Closes the encoder at the back of a servo motor against hosed water. Z is from the bracket's rear face, Y is up, the shaft axis is the centre.

- A 1 mm gasket on the bracket, to be squeezed to 0.8.
- Outline: within 60 mm across flats 38.6 wide, corners hollowed R5 about (±25, ±25). Depth up to 25.
- Four M3 x 25 screws into the bracket at (16, 26.6) and every quarter turn.
- Four screw heads, 5.5 across and 3 high, stand on the bracket at (26.6, 16) and every quarter turn, outside the seal.
- Inside: a 44 mm board, feet to x = ±27 near the bracket, wires up to z = 18.2.
- A 6.5 mm lead enters the top at z = 13.2, leaning 22° forward from vertical. Parallel to it, two 2.2 mm thread-forming screws enter at x = ±8, z = 11.6, and go 4.9 deep. They hold a cable clamp, whose sloping front roof is square to them; under it a rubber bush, 11 x 10.2 mm, is pressed onto the cover round the lead.
- 100,000 a year.

A shell with this many steps is a moulding: PBT with 30% glass, flame-retardant, drawn along Z with 1 degree of draft. Walls are 2 mm, and 1.5 beside the notches. The inside ends at z = 18.7, just past the wires, and the whole cover at 20.7.

Collars 0.8 mm high round the cover screws land on the bracket, so the gasket gets its squeeze and no more. Four notches go round the screw heads with about 0.5 mm of air. Their walls lean 4 degrees, because there the two mould halves shut on each other. Behind each notch the plastic is cored out to avoid a thick lump.

The three holes on top run at 68 degrees to the draw. Moulding them would take a slanted slide, so they are drilled in a jig: 7.5 mm for the lead and two blind 1.8 mm pilots. Ribs 4 mm wide under the pilots give the screws their depth and keep them from opening a leak.

The part in CadQuery (millimetres):

```python
"""Encoder cover.

z = 0 is its rim, 0.8 off the bracket's rear face. The constants count z from the motor's mounting face, from which the bracket's rear face is 56.5 away.
"""

import cadquery as cq
from math import cos, radians, sin, tan

SIZE = 60
HALF = SIZE / 2
FLAT_HALF = 19.3
RELIEF_CORNER = 20
RELIEF_R = 5
EDGE_R = 2
BRACKET_END = 56.5
CASE_SCREW_R = 31
CASE_SCREW_ANGLE = 31
COVER_SCREW_ANGLE = 90 - CASE_SCREW_ANGLE
CASE_SCREW_X = CASE_SCREW_R * cos(radians(CASE_SCREW_ANGLE))
CASE_SCREW_Y = CASE_SCREW_R * sin(radians(CASE_SCREW_ANGLE))
M3_CLEAR = 3.4
PILOT_HOLE = 1.8  # for 2.2 mm thread-forming screws
MOULD_DRAFT = 1
MOULD_FILLET = 0.5
GASKET_T = 1
COVER_SQUEEZE = 0.2
COVER_Z = BRACKET_END + GASKET_T - COVER_SQUEEZE
STOP_D = 5  # collars that take a cover's screws past its gasket
COVER_END = 77.2
COVER_WALL = 2
CLAMP_RIB = (4, 23.4)  # takes a clamp screw inside the cover: width at the rim, lower edge
HEAD_NOTCH = (23.2, 12.4, 61)  # clears a case screw's head: corner x, y, and its end
HEAD_NOTCH_R = 2.5
HEAD_NOTCH_DRAFT = 4  # the mould's core shuts on the cavity in line with these walls
LOBE_WALL = 1.5
COVER_BOSS_R = 3.8  # round the cover screws
COVER_RELIEF = (17.2, 15.8)  # inside of the corner reliefs
COVER_CORE = (26, 15.3, 2.4)  # cores the lobe behind each notch: x, y, radius
CLAMP_EAVES = (58.4, 79.5, 35.7)
CLAMP_SLOPE = 22
CABLE_HOLE_DEPTH = 14  # below the roof
CLAMP_HOLE_DEPTH = 14.7  # below the roof, blind
CLAMP_SCREW_X = 8
CLAMP_SCREW_AT = 6.8  # up the slope from the front eave
CLAMP_CABLE_AT = 8.3
COVER_CABLE_HOLE = 7.5  # passes the lead's board plug end on


def turned(point, angle):
    """A point of a sketch, turned about the origin."""
    c, s = cos(radians(angle)), sin(radians(angle))
    return (point[0] * c - point[1] * s, point[0] * s + point[1] * c, *point[2:])


def pattern(radius, count, start=0):
    return [turned((radius, 0), start + 360 * k / count) for k in range(count)]


def four_times(corners):
    return [turned(corner, angle) for angle in (0, 90, 180, 270) for corner in corners]


def outline(corners, z=0, inset=0):
    """A wire from counterclockwise corners (x, y), or (x, y, radius) where they are rounded, with its sides moved in by the inset."""
    points = [cq.Vector(corner[0], corner[1], 0) for corner in corners]
    path = cq.Workplane("XY", origin=(0, 0, z))
    for k, corner in enumerate(corners):
        before = (points[k] - points[k - 1]).normalized()
        after = (points[(k + 1) % len(points)] - points[k]).normalized()
        turn = before.cross(after).z
        go = path.lineTo if k else path.moveTo
        if len(corner) == 2:
            p = points[k] + (after - before) * (inset / turn)
            path = go(p.x, p.y)
            continue
        # The rounding keeps its centre, whatever the inset
        radius = corner[2]
        centre = points[k] + (after - before) * (radius / abs(turn))
        reach = (radius if turn > 0 else -radius) - inset
        start, middle, end = [
            (centre.x + way.y * reach, centre.y - way.x * reach)
            for way in (before, (before + after).normalized(), after)
        ]
        path = go(*start).threePointArc(middle, end)
    return path.close().val()


def drafted(corners, height, angle):
    """The outline extruded along Z; its sides lean in by the draft angle."""
    top = outline(corners, height, height * tan(radians(angle)))
    return cq.Workplane(obj=cq.Solid.makeLoft([outline(corners), top], True))


CASE_CORNERS = four_times([(HALF, FLAT_HALF, EDGE_R), (RELIEF_CORNER, RELIEF_CORNER, RELIEF_R), (FLAT_HALF, HALF, EDGE_R)])
COVER_SCREWS = pattern(CASE_SCREW_R, 4, COVER_SCREW_ANGLE)
SLOPE = cq.Plane(
    origin=(0, CLAMP_EAVES[2], CLAMP_EAVES[0] - COVER_Z),
    xDir=(-1, 0, 0),
    normal=(0, cos(radians(CLAMP_SLOPE)), -sin(radians(CLAMP_SLOPE))),
)  # the clamp's front roof; its y runs up the slope
CLAMP_SCREWS = [(side * CLAMP_SCREW_X, CLAMP_SCREW_AT) for side in (-1, 1)]


def cover_room():
    """The inside of the encoder cover at its rim: it steps round the screws; of the two ribs under the clamp, one runs into a notch's wall."""
    flat, notch_x, notch_y = HALF - COVER_WALL, HEAD_NOTCH[0] - LOBE_WALL, HEAD_NOTCH[1] - LOBE_WALL
    boss_x, boss_y = CASE_SCREW_Y - COVER_BOSS_R, CASE_SCREW_X - COVER_BOSS_R
    corners = four_times([(flat, notch_y, 1), (notch_x, notch_y, 1.5), (notch_x, COVER_RELIEF[0], 2), (COVER_RELIEF[1], boss_y, 2), (boss_x, boss_y, 1.5), (boss_x, flat, 0.9)])
    near, far, low = CLAMP_SCREW_X - CLAMP_RIB[0] / 2, CLAMP_SCREW_X + CLAMP_RIB[0] / 2, CLAMP_RIB[1]
    corners[6:7] = [(far, flat, 0.9), (far, low, 1), (near, low, 1), (near, flat, 1), (-near, flat, 1), (-near, low, 1)]
    return corners


def head_notch(depth):
    x, y, _ = HEAD_NOTCH
    corners = [(x, y, HEAD_NOTCH_R), (HALF + 2, y), (HALF + 2, HALF - 6), (x, HALF - 6)]
    return drafted(corners, depth, HEAD_NOTCH_DRAFT)


def cover_hollow():
    """All that is open toward the rim of the encoder cover."""
    deep = COVER_END - COVER_Z - COVER_WALL
    hollow = drafted(cover_room(), deep, MOULD_DRAFT)
    notch = head_notch(HEAD_NOTCH[2] - COVER_Z)
    for angle in (0, 90, 180, 270):
        hollow = hollow.union(notch.rotate((0, 0, 0), (0, 0, 1), angle))
    x, y, radius = COVER_CORE
    cores = (
        cq.Workplane("XY")
        .pushPoints([turned((x, y), angle) for angle in (0, 180, 270)])
        .circle(radius)
        .extrude(deep, taper=MOULD_DRAFT)
    )
    # The core beside the rib reaches up to it
    rib_side = -(CLAMP_SCREW_X + CLAMP_RIB[0] / 2)
    far_side = -(y + radius)
    long_core = (
        cq.Workplane("XY", origin=((rib_side + far_side) / 2, x, 0))
        .slot2D(rib_side - far_side, 2 * radius)
        .extrude(deep, taper=MOULD_DRAFT)
    )
    return hollow.union(cores).union(long_core).faces(">Z").edges().fillet(MOULD_FILLET)


def cover_moulding():
    length = COVER_END - COVER_Z
    cover = (
        drafted(CASE_CORNERS, length, MOULD_DRAFT)
        .faces(">Z")
        .edges()
        .fillet(MOULD_FILLET)
        .cut(cover_hollow())
    )
    collars = (
        cq.Workplane("XY", origin=(0, 0, BRACKET_END - COVER_Z))
        .pushPoints(COVER_SCREWS)
        .circle(STOP_D / 2)
        .extrude(COVER_Z - BRACKET_END)
    )
    cover = cover.union(collars)
    for x, y in COVER_SCREWS:
        cover = cover.cut(
            cq.Workplane(
                obj=cq.Solid.makeCone(
                    M3_CLEAR / 2 + 0.15,
                    M3_CLEAR / 2 - 0.05,
                    COVER_END - BRACKET_END,
                    cq.Vector(x, y, BRACKET_END - COVER_Z),
                )
            )
        )
    return cover


def cover_holes():
    """Places on the clamp's roof, diameter, and depth below the roof."""
    return [([(0, CLAMP_CABLE_AT)], COVER_CABLE_HOLE, CABLE_HOLE_DEPTH), (CLAMP_SCREWS, PILOT_HOLE, CLAMP_HOLE_DEPTH)]


cover = cover_moulding()
# Holes square to the clamp's roof: through for the lead, blind for both screws
for spots, d, depth in cover_holes():
    cover = cover.cut(cq.Workplane(SLOPE).pushPoints(spots).circle(d / 2).extrude(-depth))

result = cover
```
